A powered head travels up and down a hardened, ground 25 mm rod. At each end of the travel something fixed to that rod has to stop it, and its height must be adjustable when the machine is set up.

The parts that land on the stop are flat plates with holes of up to 28 mm round the rod. The worst push along the rod is 200 N, when the drive runs against the upper stop. A pleated bellows surrounds the space: stay within 23 mm of the rod's axis, and within 30 mm of height. A hex key can reach in from the rear or from one side once the bellows is peeled back.

It's dry in there but humid. Two per machine, 160 a year.

A plain ring does this, turned from S235 bar and zinc plated against the humidity. The outside is 42 mm, which, less its chamfer, leaves a 6.5 mm land round a 28 mm hole and 2 mm to the bellows. The bore is 25.05 mm, so the ring slides along the rod for setting but stands square. At 12 mm high it takes an M6 thread across its middle with metal to spare.

Two M6 set screws, a quarter turn apart, push the ring against the rod on the far side. They face the two directions a key can come from. Tightened to 4 N m, each presses with about 4 / (0.2 × 0.006) = 3.3 kN. With friction of 0.1, the tips alone hold 660 N, over three times the push.

A split clamp ring would mark the rod less, but it needs a slit and a counterbore, and the sliding bearings never run over this stretch.

CAD program (build123d, mm):

```python
"""Stop collar."""

from typing import NamedTuple
from build123d import *

AFT = (-1, 0, 0)
RIGHT = (0, 1, 0)
CORE = {3: 2.5, 4: 3.3, 5: 4.2, 6: 5, 8: 6.8}  # tap drills
ROD_D = 25
COLLAR_D, COLLAR_T = 42, 12


class Bore(NamedTuple):
    """A drilled hole: its mouth, its direction, the drill and the depth at full diameter, and what follows the drill."""
    at: tuple
    along: tuple
    d: float
    depth: float
    through: bool = True
    tap: float = 0
    tap_depth: float = 0
    pitch: float = 0
    sink: float = 0
    ream: float = 0
    flat: bool = False


def tapped_through(at, along, size, depth):
    return Bore(at, along, CORE[size], depth, tap=size, tap_depth=depth)


def section(outside, inside=()):
    """Half section of a turned piece from (diameter, z) points, both lists rising; a third number is the radius of the arc that reaches the point."""
    points = [*outside, *(inside or [(0, outside[0][1]), (0, outside[-1][1])])[::-1]]
    with BuildSketch(Plane.XZ) as sketch:
        with BuildLine():
            for a, b in zip(points, points[1:] + points[:1]):
                ends = (a[0] / 2, a[1]), (b[0] / 2, b[1])
                if len(b) > 2:
                    RadiusArc(*ends, -b[2])
                elif ends[0] != ends[1]:
                    Line(*ends)
        make_face()
    return sketch.sketch


def stepped(start, steps, edge=0.5, inside=False):
    """Points of a stepped shaft or bore from (diameter, z of its end) pairs, with a chamfer on each corner that stands out."""
    way, points = -1 if inside else 1, []
    for k, (d, end) in enumerate(steps):
        rises = [way * (d - steps[n][0]) / 2 if 0 <= n < len(steps) else 9 for n in (k - 1, k + 1)]
        a, b = (edge if rise > 1.2 else 0 for rise in rises)
        points += [(d - 2 * way * a, start)] * bool(a) + [(d, start + a), (d, end - b)] + [(d - 2 * way * b, end)] * bool(b)
        start = end
    return points


def holes(bores):
    """The room that drills, taps, reamers and countersinks leave."""
    rooms = []
    for b in bores:
        wide, end = b.tap or b.ream or b.d, b.depth + 0.5 * b.through
        step = end if b.through else b.tap_depth or (end - 1 if b.ream else end)
        wall = [(b.sink, -0.5), (b.sink, 0), (wide, (b.sink - wide) / 2)] if b.sink else [(wide, -0.5)]
        wall += [(wide, step)] + ([(b.d, step), (b.d, end)] if step < end else [])
        tip = end if b.through or b.flat else end + 0.3 * b.d
        outline = Wire.make_polygon([(0, 0, -0.5), *((d / 2, 0, z) for d, z in wall), (0, 0, tip)])
        rooms.append(facing(b.at, b.along) * Solid.revolve(Face(outline), 360, Axis.Z))
    return rooms


def facing(at, way):
    return Plane(tuple(at), z_dir=tuple(way)).location


COLLAR_OUT, COLLAR_IN = stepped(0, [(COLLAR_D, COLLAR_T)]), stepped(0, [(ROD_D + 0.05, COLLAR_T)], inside=True)
COLLAR_WAYS = (AFT, RIGHT)
COLLAR_SCREWS = [tapped_through((x * COLLAR_D / 2, y * COLLAR_D / 2, COLLAR_T / 2), (-x, -y, 0), 6, (COLLAR_D - ROD_D) / 2) for x, y, _ in COLLAR_WAYS]
outside = COLLAR_OUT
inside = COLLAR_IN
bores = COLLAR_SCREWS

with BuildPart() as part:
    revolve(section(outside, inside), Axis.Z)
    if bores:
        add(holes(bores), mode=Mode.SUBTRACT)

result = part.part
```
